Two 12 mm cables hang in a loose loop under the front of a robot's elbow, where a tray edge or a hand can catch them. Shield them from the front and from below. The elbow offers two M8 threads, 56 mm apart on a level line, in bosses that end in one vertical plane; call the midpoint between them zero. The cables cross behind that plane with their centres 11 to 16 mm back and 20 to 46 mm below the screws. Then, on the left, they turn back and down, to 70 mm below the screws and 30 mm behind the plane, the outer one centred 44 mm to the left of zero. They move as the elbow bends, so no sharp edge may face them. Allow for a hand leaning on the lower edge with 100 N. Washed daily; 500 a year.

A flat shield with one bend covers the front and the underside, so it is laser-cut from 3 mm S235 and folded once. The plate is 110 mm wide and 75 mm high and reaches 64 mm below the screws, past the crossing cables. From there a lip of 40 mm turns back by 60°. With 1.5 mm from the bend it reaches 1.5 + 40 × sin 60° = 36 mm back, as far as the cables do on the left, and passes about 5 mm under them. A lip of 16 mm would end 21 mm short and leave them open below. The bend also puts a smooth round, not a cut edge, at the front where trays pass. Plate and lip are equally wide and centred between the screws, so they end flush and the fold needs no relief; 5 mm out of line, they would leave a cut edge with a square corner at one end. The outer cable reaches 50 mm to the left, where a width of 100 mm would just end; 110 mm goes 5 mm past it.

With 100 N at the lip's edge, about 88 mm below the screws, the section through the two 9 mm holes sees 8,800 / 138 = 64 MPa, far below yield. The plate lies flat on the boss ends, so the cables keep about 5 mm from it. The edges are tumbled to spare their sheaths, and powder coating stands the washing. Four 5 mm holes are cut in the same pass.

The part in FreeCAD (millimetres):

```python
"""Cable guard. The origin lies on the plate's back, 22 mm below the midpoint between the screws; x points to the robot's left, y up, and z forward, away from the cables."""

import math
import FreeCAD as App
import Part
from FreeCAD import Vector

CLEAR = {8: 9}


def grid(firsts, seconds):
    return tuple((a, b) for a in firsts for b in seconds)


GUARD_HOLES = grid((-28, 28), (22,))


def sized(points, d):
    return [(*p, d) for p in points]


CORNER = 6
BEND_RADIUS = 3  # inside

t = 3
x0, x1, y0, y1 = -55, 55, -42, 33
holes = sized(GUARD_HOLES, CLEAR[8]) + sized(grid((-47, 37), (-20, 8)), 5)
angle, length = 60, 40  # the lip ends flush with the plate


def bend_point(radius, turn):
    """A point on the bend, `turn` degrees on from the plate."""
    a = math.radians(turn)
    return Vector(x0, y0 - radius * math.sin(a), -BEND_RADIUS + radius * math.cos(a))


def bend_arc(radius):
    return Part.Arc(bend_point(radius, 0), bend_point(radius, angle / 2), bend_point(radius, angle)).toShape()


# Side profile of the plate, the bend and the lip
inner, outer = BEND_RADIUS, BEND_RADIUS + t
along = Vector(0, -math.cos(math.radians(angle)), -math.sin(math.radians(angle))) * length
back_top, front_top = Vector(x0, y1, 0), Vector(x0, y1, t)
back_end, front_end = bend_point(inner, angle) + along, bend_point(outer, angle) + along

profile = Part.Wire([
    Part.LineSegment(back_top, bend_point(inner, 0)).toShape(),
    bend_arc(inner),
    Part.LineSegment(bend_point(inner, angle), back_end).toShape(),
    Part.LineSegment(back_end, front_end).toShape(),
    Part.LineSegment(front_end, bend_point(outer, angle)).toShape(),
    bend_arc(outer),
    Part.LineSegment(bend_point(outer, 0), front_top).toShape(),
    Part.LineSegment(front_top, back_top).toShape(),
])
piece = Part.Face(profile).extrude(Vector(x1 - x0, 0, 0))

# The four free corners: their edges are as long as the sheet is thick
corners = [e for e in piece.Edges if abs(e.Length - t) < 1e-4]
piece = piece.makeFillet(CORNER, corners)

result = piece.cut([Part.makeCylinder(d / 2, t + 2, Vector(x, y, -1)) for x, y, d in holes])
Part.show(result)
```
